Design a hydraulic valve's setting screw, 10,000 a year. It turns in place and must never come out. Datum: its inner tip.

- The tip is the fixed stop for a 3.0 mm hardened stem.
- A keyed nut, M5 x 0.8, 6 mm long, travels 4.6 mm on it, carrying a spring; stem and spring push outward with 1,410 N. A DIN 7993 A5 snap ring ends the nut's forward travel.
- The housing's end wall lies from 23.45 to 29.45, with a 10.5 mm bore. Inside it, in a 13 mm spring room, sits a 0.5 mm thrust washer, 12.8 by 10.8 mm.
- Oil at up to 280 bar fills the spring room and also pushes the screw outward. An O-ring, 8 x 1.5 mm, with a 1 mm backup ring seals the bore.
- Outside, an M10 x 1 locknut, 5.2 mm high, is tightened to 9.5 Nm.

The fitter's 4 mm hex key may put on 3.3 Nm. The outer end may reach 41 mm, in the rain.

One piece does it all, so that stem and spring loads go straight into the flange. It is turned from 42CrMo4, hardened and tempered, with a broached socket and zinc plating.

The flange, 12.7 mm across and 2 mm thick, passes the spring room but not the 10.5 mm bore, so the screw is captive. Ahead of it runs the M5 thread, with a rounded groove for the snap ring, and then a plain 4.0 mm tip. The relief behind the thread, also 4.0 mm, carries 1,410 N / 12.6 mm² = 112 MPa, and the fitter's 3.3 Nm adds 260 MPa in shear. The oil's push on the 10.5 mm bore, 28 N/mm² x 86.6 mm² = 2,420 N, goes into the flange too, and so does the locknut's pull, about 9,500 Nmm / (0.2 x 10 mm) = 4,750 N. Even with the 1,410 N on top, the flange's root is sheared at only 8,580 N / 65.5 mm² = 131 MPa.

The neck is 10.42 mm, which leaves room for zinc in the bore. Its seal groove, with an 8.0 mm floor, squeezes the O-ring 17%.

The M10 end reaches 36.65 mm, 2 mm beyond the locknut. The socket is 4 mm deep, over a pilot hole drilled 5 mm deep for the broach's chips.

CAD program (CadQuery, mm):

```python
"""Adjusting screw."""

import cadquery as cq
from math import cos, radians, sqrt, tan

EDGE = 0.2
DRILL_TIP = 0.5 / tan(radians(59))  # length of a drill's point for each mm of its diameter
STROKE = 1.2  # from seat to cone, fully open
NECK_GLAND_W = 2.9
NECK_GLAND_D = 8.0
HEX_D = 25.0
TOP_AT = 77.5
NECK_BORE = 10.5
WALL_AT = 71.5
END_FLOAT = 0.2
SLEEVE_L = 39.5
PISTON_AT = 7.0
FLANGE_D = 12.7
PISTON_FLANGE_W = 1.5
PISTON_SPIGOT_L = 1.8
FLANGE_Z = SLEEVE_L - PISTON_AT
PISTON_L = FLANGE_Z + PISTON_FLANGE_W + PISTON_SPIGOT_L
POPPET_AT = 1.1
STEM_HEAD_L = 1.5
STEM_GAP = END_FLOAT + 0.35  # to the screw's tip: the seat shuts with seven lengths each 0.05 off, so nothing is gauged
COLLAR_W = 2.0
COLLAR_AT = PISTON_AT + PISTON_L + STROKE
STEM_HEAD_Z = COLLAR_AT + COLLAR_W - POPPET_AT
POPPET_L = STEM_HEAD_Z + STEM_HEAD_L
LOCK_CHAMFER = 0.7
LOCK_D = 10.0
LOCK_RELIEF_D = 8.5
END_AT = 84.7
SOCKET_AF, SOCKET_L, SOCKET_DRILL_L = 4.0, 4.0, 5.0
LEAD_D = 5.0
ROOT_D = 4.0
RUN_OUT_W = 1.6
SCREW_FLANGE_W, NECK_LAND, NECK_PLAY = 2.0, 1.2, 0.08  # the play leaves room for the zinc
WASHER_W = 0.5
NUT_W = 3.0
NUT_SPIGOT_L = 3.0
NUT_SINK = 0.4
NUT_TRAVEL = 4.6
STOP_BORE = 4.2
STOP_WIRE = 0.8
STOP_GROOVE_R = 0.5
STUB_L = 3.0  # thread ahead of the stop ring
NECK_D, NUT_L = NECK_BORE - NECK_PLAY, NUT_W + NUT_SPIGOT_L
SCREW_AT = POPPET_AT + POPPET_L + STEM_GAP
SCREW_L = END_AT - SCREW_AT
THRUST_Z = WALL_AT - WASHER_W - SCREW_AT
BACK_STOP_Z = THRUST_Z - SCREW_FLANGE_W
STOP_Z = BACK_STOP_Z - NUT_TRAVEL - NUT_L + NUT_SINK - STOP_WIRE / sqrt(2)
NECK_GLAND_Z = THRUST_Z + NECK_LAND
LOCK_Z = TOP_AT - SCREW_AT
LEAD_Z, LEAD_END_Z, NECK_END_Z = STOP_Z - STUB_L, BACK_STOP_Z - RUN_OUT_W, LOCK_Z - RUN_OUT_W
LEAD_RELIEF = (ROOT_D, LEAD_END_Z, RUN_OUT_W)
NECK_GROOVES = [(NECK_GLAND_D, NECK_GLAND_Z, NECK_GLAND_W), (LOCK_RELIEF_D, NECK_END_Z, RUN_OUT_W)]
SCREW_TIP = [(ROOT_D - 2 * EDGE, 0), (ROOT_D, EDGE), (ROOT_D, LEAD_Z)]
SCREW_FRONT = [(LEAD_D, LEAD_Z + (LEAD_D - ROOT_D) / 2), (LEAD_D, BACK_STOP_Z), (FLANGE_D, BACK_STOP_Z)]
SCREW_REAR = [(FLANGE_D, THRUST_Z), (NECK_D, THRUST_Z), (NECK_D, NECK_END_Z), (LOCK_D, NECK_END_Z),
              (LOCK_D, SCREW_L - LOCK_CHAMFER), (LOCK_D - 2 * LOCK_CHAMFER, SCREW_L)]


def section(points):
    """The half section through a list of (diameter, z)."""
    return cq.Workplane("XZ").polyline([(d / 2, z) for d, z in points]).close()


def solid_section(points):
    """The same, closed along the axis."""
    return section([(0, points[0][1]), *points, (0, points[-1][1])])


def groove(floor_d, z, width, open_d=HEX_D):
    return section([(floor_d, z), (open_d, z), (open_d, z + width), (floor_d, z + width)])


def drilled(d, z, depth):
    """The section of a drilled hole; a negative depth runs toward -z."""
    return section([(0, z), (d, z), (d, z + depth), (0, z + depth + d * DRILL_TIP * depth / abs(depth))])


screw = solid_section(SCREW_TIP + SCREW_FRONT + SCREW_REAR).revolve()
for cut in [*[groove(*g) for g in [LEAD_RELIEF, *NECK_GROOVES]], drilled(SOCKET_AF, SCREW_L, -SOCKET_DRILL_L)]:
    screw = screw.cut(cut.revolve())

stop_groove = cq.Workplane("XZ").moveTo(STOP_BORE / 2 + STOP_GROOVE_R, STOP_Z).circle(STOP_GROOVE_R).revolve()
socket = (
    cq.Workplane("XY", origin=(0, 0, SCREW_L))
    .polygon(6, SOCKET_AF / cos(radians(30)))
    .extrude(-SOCKET_L)
)

result = screw.cut(stop_groove).cut(socket)
```
